When a robot arm swivels too far, a sliding steel post runs into a crush buffer, and this block holds the buffer and passes the blow of up to 40 kN on to the base. It lies in the end of a groove 42 mm wide and 6 deep with 9 mm corner radii; measured from the groove's end wall, an M12 thread stands 17 mm in on the centreline, and the buffer, 32 across with an M8 stud 10 long, must start 40 mm in and clear the post's foot, which is 5.8 mm high and slides under it in the groove. Coolant reaches it, buffers are changed after a crash, and 2,400 blocks are needed a year.

This is a small piece with a hard blow, so it is milled from a block of C45 and painted.

It is 41.8 wide, which leaves 0.1 mm on either side in the groove, and 40 long. Its rear corners have the groove's 9 mm radius, so the end face meets the wall over its flat 23.8 mm: 40,000 / (23.8 x 6) = 280 N/mm², which the steel bears.

The buffer's axis is 23 above the groove's floor. Its tube then clears the post's foot by 23 - 16 - 5.8 = 1.2 mm. Much lower would rub; higher would tip the block more. As it is, the blow acts 20 mm above the middle of the end wall, and the M12 screw, 17 mm from that wall, holds against 40 x 20 / 17 = 47 kN. A class 12.9 screw bears that.

At 40 high, the block lets the screw's head sink 12 mm and still leaves the buffer's thread whole below it.

The model, in CadQuery:

```python
"""Stop block."""

from math import radians, tan
import cadquery as cq

PITCH = {3: 0.5, 4: 0.7, 5: 0.8, 6: 1, 8: 1.25, 10: 1.5, 12: 1.75, 16: 2}
CLEARANCE = {3: 3.4, 4: 4.5, 5: 5.5, 6: 6.6, 8: 9, 10: 11, 12: 13.5, 16: 18}
CAP_HEAD = {3: (5.5, 2.5), 4: (7, 3), 5: (8.5, 4), 6: (10, 5), 8: (13, 6), 10: (16, 8), 12: (18, 10), 16: (24, 14)}  # ISO 4762: head, key

BUFFER_STUD = (8, 10)


def buffer_hole():
    """A tapped hole along +x from the origin, with its core drilled deeper."""
    size, depth = BUFFER_STUD[0], BUFFER_STUD[1] + 2
    core, floor = size - PITCH[size], depth + 2 * PITCH[size]
    return (
        cq.Workplane("XZ")
        .polyline([
            (0, 0),
            (0, size / 2),
            (depth, size / 2),
            (depth, core / 2),
            (floor, core / 2),
            (floor + core / 2 / tan(radians(70)), 0),
        ])
        .close()
        .revolve(360, (0, 0), (1, 0))
    )


STOP_HIGH = 40
BLOCK_LENGTH, STOP_PLAY = 40, 0.1
GROOVE_INNER, GROOVE_OUTER, GROOVE_RADIUS = 212, 254, 9


def make_stop_block():
    """It carries a buffer, and hands the blow on to the end of the groove. x runs from the buffer's face to the groove's end wall at 40, and z up from the groove's floor."""
    half = (GROOVE_OUTER - GROOVE_INNER) / 2 - STOP_PLAY
    return (
        cq.Workplane("XY")
        .box(BLOCK_LENGTH, 2 * half, STOP_HIGH, centered=(False, True, False))
        .edges("|Z and <X").fillet(3)
        .edges("|Z and >X").fillet(GROOVE_RADIUS)
        .faces(">Z").workplane(origin=(23, 0, STOP_HIGH))
        .cboreHole(CLEARANCE[12], CAP_HEAD[12][0] + 2, 12)
        .cut(buffer_hole().translate((0, 0, 23)))
    )


result = make_stop_block()
```
